- The joint between a hydraulic ram's rod and the pin that it drives, on a robot's lifting arm.
- Pin: 20 mm, running in a plain bush 24 mm outside and 25 mm long, which is pressed into this part.
- Spacers on the pin leave a gap of 25.6 mm for the part. Nothing else comes within 30 mm of the pin's axis, except the rod.
- Rod: 22 mm, ending in an M16 × 1.5 thread that stands 20 mm out of its lock nut. The ram's closed length allows at most 50 mm from the nut's face to the pin's axis.
- Force: 15.1 kN pushing and 10.5 kN pulling at the relief valve's pressure, reversing in use.
- Outdoors, greasy and gritty.
- Forty a year.

Pulling is the hard case, since it loads the ring round the bush and the thread. In C45 steel both stay lightly stressed, which suits a force that reverses.

The eye is milled from flat stock, 25 mm thick, so the bush is supported over its whole length and 0.3 mm of play remains on either side. Its head is 38 mm across round a 24 mm bore. That leaves 7 mm of ring: 10,500 N on 2 × 7 × 25 mm is 30 MPa. A 26 mm shank joins it with 10 mm fillets, and keeps 449 mm² round the thread, 23 MPa.

The pin's axis lies 46 mm from the nut's face. The M16 hole is 26 mm deep, enough for the rod's 20 mm, and it is blind: 8 mm of steel remains before the bore, so the bush keeps its whole seat. Zinc plating guards against rust.

CAD program (CadQuery, mm):

```python
"""Rod eye."""

import cadquery as cq

LEG_T = 25
BUSH_D = 24
ROD_EYE_L = 46
EYE_HOLE = 26

shank = (
    cq.Workplane("XY")
    .center(0, -ROD_EYE_L / 2)
    .rect(26, ROD_EYE_L)
    .extrude(LEG_T / 2, both=True)
)

eye = (
    cq.Workplane("XY")
    .circle(19)
    .extrude(LEG_T / 2, both=True)
    .union(shank)
    .edges("|Z")
    .edges(cq.selectors.BoxSelector((-14, -18, -1), (14, -8, 1)))
    .fillet(10)
    .faces(">Z")
    .workplane(origin=(0, 0, 0))
    .hole(BUSH_D)
    .faces("<Y")
    .workplane(origin=(0, 0, 0))
    .hole(16, EYE_HOLE)  # M16 x 1.5
)

result = eye
```
